- Holds the rating plate of an air receiver away from its pressure wall, which must not be drilled.
- Vessel side: an upright cylinder of 225 mm outside radius. A lengthwise weld limits the bracket to 100 mm either side of its centreline.
- Plate side: a flat plate 105 mm wide and 74 mm high, held by four 3.2 mm blind rivets on a grid of 92 x 60 mm. Before they are set, the rivets reach up to about 12 mm behind the plate, mandrel heads included.
- It may stand up to 80 mm off the wall.
- The bracket goes through a zinc bath with the vessel, and the plate is fitted afterwards. The bath adds about 0.07 mm to every surface.
- It carries only the plate. 1,500 a year.

A shallow channel gives the plate a flat face and stands on the round wall by its two edges. It is 2 mm S235, laser cut and bent twice, with 2 mm inside radii.

The face is 120 x 90 mm, 7.5 to 8 mm larger than the plate on every side, so the plate lies wholly on the flat between the bends. The legs are 28 mm deep over the face. That leaves about 18 mm between face and wall at the middle, where the wall comes closest, and more at the rivets, which need about 10 mm.

The channel stands upright with both ends open, so zinc and rain drain out. The four holes are 3.5 mm. The bath closes them to about 3.36 mm, and a 3.2 mm rivet still enters. They lie 8 mm clear of the bends, so bending does not pull them oval.

The model, in build123d:

```python
"""Plate bracket. A channel with its face on z = 0; it keeps the rivets out of the pressure wall."""

from build123d import *

BRACKET_W, BRACKET_H, BRACKET_LEG, BRACKET_T, BEND_R = 120, 90, 28, 2, 2
BRACKET_HOLE = 3.5  # with room for the zinc
RIVET_GRID = (92, 60, 2, 2)

with BuildPart() as bracket:
    with BuildSketch(Plane.XZ) as channel:
        Rectangle(BRACKET_W, BRACKET_LEG, align=(Align.CENTER, Align.MAX))
        with Locations((0, -BRACKET_T)):
            Rectangle(BRACKET_W - 2 * BRACKET_T, BRACKET_LEG, align=(Align.CENTER, Align.MAX), mode=Mode.SUBTRACT)
        fillet(channel.vertices().group_by(Axis.Y)[-2], BEND_R)
        fillet(channel.vertices().group_by(Axis.Y)[-1], BEND_R + BRACKET_T)
    extrude(amount=BRACKET_H / 2, both=True)
    with GridLocations(*RIVET_GRID):
        Hole(BRACKET_HOLE / 2)

result = bracket.part
```
